- A robot's front cover slides on round the lidar's pedestal from ahead, so its roof has a slot, open to the rear. This part closes that slot from below and holds the roof down on a seal.
- Datum: the pedestal's axis, on the plate it stands on; x rearward.
- Pedestal: 88 mm across.
- The plate narrows forward: its edges are at y ±73 at x 59.5, and at y ±70.5 at x 51.5.
- Cover roof: 2.5 mm thick, slot 90 mm wide, rear edge at x 59. Its underside is 16.7 mm above the plate there, and falls forward at 3°.
- Two M4 screws come down through the roof at x 45, y ±59.
- Behind, another cover stands at x 59.5. The seam to be sealed runs between the front cover's side walls, with inner faces at y ±78.5.
- Seal: 3 mm foam, to be squeezed to 2 mm.
- Rain, -10 to +55 °C. 100 a year.

The top must follow a sloping roof at a constant distance while the foot is flat. At 100 a year I print that in PA12.

In plan it is a ring round the pedestal, 0.5 mm clear of it and out to a radius of 52 mm, so it reaches 7 mm under the slot's edge. Behind the pedestal it fills the open slot. An 8 mm wide strip runs along the cover's rear edge, 153 mm long, and ends 2 mm short of the side walls. The foam turns down over these ends and fills the 2 mm, or rain would run in there past the plate's edge.

The top lies 2 mm under the roof, which gives the foam its squeeze. Two bosses rise the full way to the roof, so the screws stop hard and can't crush the seal. Each has a 5 mm hole for a heat-set M4 insert, on a 16 mm square foot.

The flat underside is bedded on the plate in sealant, and the rear face against the cover behind it. Without the second bead, rain from the 0.5 mm seam would run down between the two and get inside. The strip's ends overhang the plate by 3.5 to 6 mm, so there the bead on the rear face must have no gap.

The part in build123d (millimetres):

```python
"""Turret ledge. The pedestal's axis is at x = -210, y = 0, and the plate's top at z = 674.35; x looks rearward."""

import math
from functools import cache
from build123d import *

X = Vector(1, 0, 0)
Y = Vector(0, 1, 0)


def sin(degrees):
    return math.sin(math.radians(degrees))


def cos(degrees):
    return math.cos(math.radians(degrees))


def tan(degrees):
    return math.tan(math.radians(degrees))


def both(points):
    """Each point and its mirror image across y = 0."""
    return [(p[0], side * p[1], *p[2:]) for p in points for side in (-1, 1)]


FOAM_W = 8
WALL_GAP = 2
COVER_T = 2.5
COVER_HALF = 222
SPINE_HALF = 81
COVER_DRAFT = 4
COVER_FRONT, COVER_REAR, COVER_TOP, WAIST_Z, SHOULDER_Z, BACK_Z, BACK_SLOPE = -254, 205, 718, 520, 622, 545, 27
BROW_Z, CHEST_LEAN, BROW_LEAN, WAIST_LEAN, SHOULDER_LEAN, COVER_CORNER = 598, 12, 43, 17, 35, -218
COVER_FACES = {
    "side": ((0, COVER_HALF, WAIST_Z), (0, 1, 0)),
    "waist": ((0, COVER_HALF, WAIST_Z), (0, 1, tan(WAIST_LEAN))),
    "shoulder": ((0, COVER_HALF - (SHOULDER_Z - WAIST_Z) * tan(WAIST_LEAN), SHOULDER_Z), (0, 1, tan(SHOULDER_LEAN))),
    "corner": ((COVER_CORNER, COVER_HALF, WAIST_Z), (-1, 1, 0)),
    "front": ((COVER_FRONT, SPINE_HALF, WAIST_Z), (-1, tan(COVER_DRAFT), 0)),
    "chest": ((COVER_FRONT, SPINE_HALF, WAIST_Z), (-1, tan(COVER_DRAFT), tan(CHEST_LEAN))),
    "brow": ((COVER_FRONT + (BROW_Z - WAIST_Z) * tan(CHEST_LEAN), SPINE_HALF, BROW_Z), (-1, 1.5 * tan(COVER_DRAFT), tan(BROW_LEAN))),
    "top": ((0, SPINE_HALF, COVER_TOP), (0, tan(COVER_DRAFT), 1)),
    "back": ((COVER_REAR, SPINE_HALF, BACK_Z), (1, tan(COVER_DRAFT - 1), tan(BACK_SLOPE))),
}
CHEST_FRONT, CHEST_REAR, CHEST_TOP, CHEST_DRAFT = -268, -151, 694, 3
CHEST_R, TURRET_R, TURRET_FACETS = 10, 76, [(22.5, 8), (45, 10), (67.5, 8)]  # each facet: its angle from ahead, and its lean
CHEST_ROOF = ((CHEST_REAR, 0, CHEST_TOP - 0.4), (-tan(CHEST_DRAFT), 0, 1))
TURRET_SCREWS, TURRET_FOOT = both([(-14, 59)]), 16  # from the roof's rear edge; they hold it on its seal, either side of the slot
LIDAR_X = -210
PEDESTAL_STEM = 88
NECK_DECK_Z, NECK_DECK_T = 668, 6.35
NECK_DECK_TOP = NECK_DECK_Z + NECK_DECK_T


def frame(origin, z, x=None):
    """A plane at origin that looks along z; its x is as near to the given one as it can be."""
    z = Vector(z).normalized()
    x = Vector(x) if x is not None else (X if abs(z.X) < 0.7 else Y)
    return Plane(Vector(origin), x_dir=x - z * x.dot(z), z_dir=z)


def disc(d, z0, z1, at=((0, 0),), mode=Mode.ADD, plane=Plane.XY):
    with BuildSketch(plane.offset(min(z0, z1))) as outline:
        with Locations(*at):
            Circle(d / 2)
    extrude(outline.sketch, amount=abs(z1 - z0), dir=plane.z_dir, mode=mode)


def bore(d, z0, z1, at=((0, 0),), plane=Plane.XY):
    disc(d, z0, z1, at, Mode.SUBTRACT, plane)


def slab(length, width, z0, z1, radius=0, at=((0, 0),), mode=Mode.ADD, plane=Plane.XY):
    with BuildSketch(plane.offset(min(z0, z1))) as outline:
        with Locations(*at):
            RectangleRounded(length, width, radius) if radius else Rectangle(length, width)
    extrude(outline.sketch, amount=abs(z1 - z0), dir=plane.z_dir, mode=mode)


def rounded_body(faces, radius, inset):
    """The solid behind these faces with all edges rounded, less a skin of thickness inset."""
    with BuildPart() as body:
        Box(1600, 1600, 1600)
        for point, normal in faces:
            split(bisect_by=frame(point, normal).offset(-radius), keep=Keep.BOTTOM)
        offset(amount=radius - inset, kind=Kind.ARC)
    return body.part


def mirrored(faces):
    return [((x, -y, z), (i, -j, k)) for (x, y, z), (i, j, k) in faces]


@cache
def chest_body(inset):
    """The front cover (chest) as a solid, less a skin of thickness inset."""
    draft, brow = tan(CHEST_DRAFT), Vector(COVER_FACES["brow"][0]) - 0.8 * Y
    flanks = [(brow, (-draft, 1, lean * draft)) for lean in (0, tan(BROW_LEAN))]
    turret = [((CHEST_FRONT + TURRET_R * (1 - cos(a)), TURRET_R * sin(a), CHEST_TOP), (-cos(a), sin(a), tan(lean))) for a, lean in TURRET_FACETS]
    return rounded_body([((CHEST_FRONT, 0, 0), -X), CHEST_ROOF, *flanks, *turret, *mirrored(flanks + turret)], CHEST_R, inset)


def turret_seats():
    roof = frame(*CHEST_ROOF)
    return [frame(roof.from_local_coords(p), roof.z_dir) for p in TURRET_SCREWS]


def turret_ledge(inset, play):
    """What lies under the chest's slot and rear edge, up to this depth below the chest's skin."""
    reach = PEDESTAL_STEM / 2 + FOAM_W
    with BuildPart() as ledge:
        with BuildSketch(Plane.XY.offset(NECK_DECK_TOP)):
            with Locations((CHEST_REAR + 0.5, 0)):
                Rectangle(CHEST_REAR + 0.5 - LIDAR_X, 2 * reach, align=(Align.MAX, Align.CENTER))
                Rectangle(FOAM_W, 2 * SPINE_HALF, align=(Align.MAX, Align.CENTER))
            with Locations((LIDAR_X, 0)):
                Circle(reach)
                Circle(PEDESTAL_STEM / 2 + play, mode=Mode.SUBTRACT)
        extrude(amount=CHEST_TOP - NECK_DECK_TOP)
        add(chest_body(inset), mode=Mode.INTERSECT)
    return ledge.part


def lug_boss(seat):
    disc(11, -COVER_T - 11, -COVER_T, plane=seat)
    bore(5, -COVER_T - 9, -COVER_T, plane=seat)


inset = COVER_T + WALL_GAP
with BuildPart() as ledge:
    slab(TURRET_FOOT, TURRET_FOOT, NECK_DECK_TOP, CHEST_TOP, 3, [(seat.origin.X, seat.origin.Y) for seat in turret_seats()])
    split(bisect_by=frame(*CHEST_ROOF).offset(-inset), keep=Keep.BOTTOM)
    add(turret_ledge(inset, 0.5))
    for seat in turret_seats():
        lug_boss(seat)

result = ledge.part
```
